The drone's battery plug lies against the flat underside of the body and needs something to hold it there. Take the underside as z = 0 and the plug's middle as x = y = 0.

The plug is 38 mm wide (x), 44 mm long (y) and 18 mm high. Round its middle runs a waist 10.2 mm long, where it is only 36 mm wide and 17 mm high. The body offers two 2.3 mm pilot holes for 2.9 mm tapping screws, at x = ±29.

The user pushes and pulls the battery's half along y at every change; allow 150 N. Mud, spray and hose water reach this place. We need 3,000 a year.

The plug's waist does the work: a saddle that fills it stops the plug in both directions without glue. I make the saddle 10 mm wide for the 10.2 mm waist, and 17 mm deep inside. It is 36.2 mm wide at the bottom and opens to 36.8 mm at the body, so it leaves the mould and slips over the plug.

The plug's shoulders overlap the saddle by up to 1 mm on three sides, roughly 60 mm². At 150 N that is 2.5 MPa, which PA6-GF30 bears easily. The plug's own 44 mm length against the body stops it from tilting.

The cheeks are at least 2.2 mm thick and the bridge 2.5 mm. Two 3 mm feet carry 3.2 mm holes for the screws. Injection moulded, it parts at the feet and needs no slide.

CAD program (CadQuery, mm):

```python
"""Plug bracket. A saddle that sits in the main plug's waist; z = 0 is the body's underside."""

import cadquery as cq

DRAFT = 0.6
WALL = 3
PLUG_SCREW_X = 29
PLUG_SIZE = (38, 44, 18)


def both_sides(half):
    """Completes the half at x > 0, listed with y rising."""
    return half + [(-x, y) for x, y in reversed(half)]


half, deep = PLUG_SIZE[0] / 2 - 0.9, PLUG_SIZE[2] - 1
section = both_sides([
    (half + 2.2, -deep - 2.5),
    (half + 2.8, -WALL),
    (PLUG_SCREW_X + 5, -WALL),
    (PLUG_SCREW_X + 5.1, 0),
    (half + 0.3, 0),
    (half, -deep),
])

drafted = cq.Workplane("XY").rect(80, 10).extrude(25, taper=DRAFT).mirror("XY")

bracket = (
    cq.Workplane("XZ")
    .polyline(section)
    .close()
    .extrude(6, both=True)
    .intersect(drafted)
    .copyWorkplane(cq.Workplane("XY"))
    .pushPoints([(-PLUG_SCREW_X, 0), (PLUG_SCREW_X, 0)])
    .hole(3.2)
)

result = bracket
```
